Turns the three blades of a 6 kV switch together. Distances are from the cubicle's front sheet, inward.
- Driven at the front by a steel hub, from -30 to 44, whose bore can be broached to suit. A cross pin of 8 at 18.5 keeps the shaft in it.
- Blades at 190, 390 and 590, each of two copper cheeks 3 thick. Each is at its own phase's voltage; hub and frame are earthed.
- Between hub and rear it passes fixed contacts with bores of 36, which it must not touch.
- Rear bearing: a hole of 25.3 in a steel ear, from 786 to 798. The case's back wall follows at once.
- Torque: 44 N m, thrown by a spring through 60 degrees.
- 240 a year.

The shaft links three phases and earth, so it must insulate along its whole length. Ground G10 epoxy-glass rod does that and is strong enough. It leaves about 138 mm of bare rod between hub and first blade.

A diameter of 32 mm clears the 36 mm bores by 2 mm all round. Two flats, 26 mm apart, run from the front end to the rear shoulder. They drive hub and blades without keys, and each blade can be threaded on from the end. Torsion is about 16 x 44,000 / (3.14 x 26³) = 13 MPa.

The blades' thin cheeks press hardest: a third of the torque on 6 mm of flat gives about 42 MPa at the edge, which the laminate bears.

At the rear a 25 mm journal, 12 mm long, is turned. Its shoulder stops 0.5 mm short of the ear. The 8 mm cross hole lies inside the hub, where steel supports the rod.

The part in CadQuery (millimetres):

```python
"""Main shaft. Two flats run from its front end to the round journal at the rear, and key the hub and the three blades."""

import cadquery as cq

CASE_T = 2
MV_D = 800
SWITCH_T = 12
SHAFT_D = 32
JOURNAL_D = 25
FLAT_DEPTH = 3
HUB_D = 44
SPRING_PIN_D = 8
SPRING_PIN_Y = 18.5
DISC_Y = -28
DISC_T = 6
HUB_Y = (DISC_Y - 2, DISC_Y + DISC_T)


def keyed(d, start, end):
    """A length of shaft along Y where two flats carry its torque."""
    length = end - start
    flats = cq.Workplane("XY", origin=(0, (start + end) / 2, 0)).box(2 * d, length, d - 2 * FLAT_DEPTH)
    return cq.Workplane("XZ", origin=(0, start, 0)).circle(d / 2).extrude(-length).intersect(flats)


def cross_hole():
    return (
        cq.Workplane("XY", origin=(0, SPRING_PIN_Y, -HUB_D / 2))
        .circle(SPRING_PIN_D / 2)
        .extrude(HUB_D)
    )


shoulder = MV_D - CASE_T - SWITCH_T - 0.5
journal = cq.Workplane("XZ", origin=(0, shoulder, 0)).circle(JOURNAL_D / 2).extrude(-SWITCH_T)
shaft = keyed(SHAFT_D, HUB_Y[0], shoulder).union(journal).cut(cross_hole())

result = shaft
```
